In our drone the battery's power connector lies against the underside of a soft lithium-polymer pack, held there by the same 16 mm strap that holds the pack. Its hard plastic edges must not dent the cells.

The connector is 16 mm wide and 15 mm long where it faces the pack. The piece goes between the two and stays on the connector when the battery is changed. In a hard pull-up the strap carries 50 N, and in the worst case all of it passes through here. There is little height: the hatch lid closes below the connector, so keep the two within 2 mm of each other.

Dry, indoors in effect, next to a pack that gets warm. 100 a year.

What damages a soft cell is an edge, so the piece must reach past the connector's ends and stay soft. I cut it by laser from foam sheet.

It is 18 x 18 mm, and the corners have a 1.5 mm radius. That puts 1 mm of foam past the connector's long sides and its corner points, and 1.5 mm past each end. A pad of 16 x 16 mm, as wide as connector and strap, is too small: with the same radius the connector's four hard corner points reach 0.3 mm past the foam. Its long sides then lie flush with the foam's edge, so a pad glued on slightly askew bares one of them too. The little that shows beside the strap at 18 mm does no harm.

The thickness is 1.5 mm, within the 2 mm allowed. At the worst 50 N the pressure is 50 / (16 x 15) = 0.2 MPa. The foam is squeezed hard then, but at 18 x 18 mm it still lies between every edge and the cell and spreads the load over the connector's whole face. Glued to the connector, it comes away with it and can't get lost when the pack is changed.

The part in CadQuery (millimetres):

```python
"""Socket pad. Keeps the socket's edges off the cells."""

import cadquery as cq

SEAL_T = 1.5
STRAP_W = 16
PAD_OVER = 1  # foam past the socket's long sides and corner points

XT60 = (8.2, 16)  # body of an XT60 plug
thickness = SEAL_T

result = (
    cq.Workplane("XY")
    .box(XT60[1] + 2 * PAD_OVER, STRAP_W + 2 * PAD_OVER, thickness)
    .edges("|Z")
    .fillet(1.5)
)
```
